Under a robotic mower a round motor cup, 68 mm across, moves up and down through a 78 mm hole in the sealed chassis, and the gap between them must stay tight against a hose jet. From the underside of the chassis floor as datum, the cup's lower face travels between 17 and 57 mm down. At the cup, the seal has a 58 mm step to sit on and a seat 2.3 mm high, closed from below by a screwed cover. At the floor, a screwed ring of 98 mm bore leaves a seat 2.3 mm high and 107 mm across. The owner moves it by hand a few times a season, in grass juice and sun-warmed air; 30,000 a year.

A 40 mm stroke in a gap this narrow calls for folds. EPDM stands water and weather, and is compression moulded on a mandrel.

Three folds run between radii of 37 and 47 mm, clear of the cup inside and the ring outside. Their six flanks are each 11.3 mm long, 68 mm in all. At full stretch the folds span 52 mm, so the rubber is never pulled taut. Closed, they have 12 mm for six walls of about 1.1 mm. The part is moulded at a length of 37 mm, mid-stroke, so it is bent equally both ways.

Each end carries a round-cornered bead, 3 mm high. The 2.3 mm seats squeeze it by 23%, which seals even if the clamping parts bow a little between screws. The lower bead has a bore of 56.7 mm, so it grips the 58 mm step and stays in place while the cover is fitted.

CAD program (CadQuery, mm):

```python
"""Bellows. As it stands at the cutting height drawn; the bead of its lip is clamped under the motor cup, and that of its flange under the chassis floor.
Here z counts up from the blades: the underside of the chassis floor is at z = 60, and the cup's lower face at z = 23."""

import cadquery as cq

FRONT_FLOOR = 100
CUT_HEIGHT = 40
CUP_Z = 23
CUP_STEP_R = 29
BELLOWS_R = (37, 47)
BELLOWS_WALL = 1
BELLOWS_LIP = 1.5
FOLDS = 3
BELLOWS_FLANGE = 53
BEAD, BEAD_ROUND, BEAD_SEAT = 3, 1.3, 2.3  # the sealing bead at each end of the bellows, and the height that it is squeezed to
BOOT_GRIP = 0.55

low, floor, (inner, outer), w = CUP_Z + BELLOWS_LIP, FRONT_FLOOR - CUT_HEIGHT, BELLOWS_R, BELLOWS_WALL
rise = (floor - 3.5 - low) / (2 * FOLDS)
folds = [((inner, outer)[k % 2], low + 0.6 + k * rise) for k in range(2 * FOLDS + 1)]
lip, rim = CUP_STEP_R - BOOT_GRIP - 0.1 + BEAD / 2, BELLOWS_FLANGE - BEAD / 2  # the middles of the two beads
flange = [(inner + 1.2 * w, floor - BELLOWS_LIP), (rim, floor - BELLOWS_LIP), (rim, floor), (inner - 1.2 * w, floor)]

wall = (
    cq.Workplane("XZ")
    .polyline([
        (lip, CUP_Z),
        (inner + w, CUP_Z),
        *[(r + 1.2 * w, z) for r, z in folds],
        *flange,
        *[(r - 1.2 * w, z) for r, z in reversed(folds)],
        (inner - 2, low),
        (lip, low),
    ])
    .close()
    .revolve(360, (0, 0, 0), (0, 1, 0))
)

bead = cq.Sketch().rect(BEAD, BEAD).vertices().fillet(BEAD_ROUND).reset()
bellows = wall
for r, z in [(lip, CUP_Z + BEAD_SEAT / 2), (rim, floor - BEAD_SEAT / 2)]:
    ring = (
        cq.Workplane("XZ")
        .placeSketch(bead.moved(cq.Location(cq.Vector(r, z, 0))))
        .revolve(360, (0, 0, 0), (0, 1, 0))
    )
    bellows = bellows.union(ring)

result = bellows
```
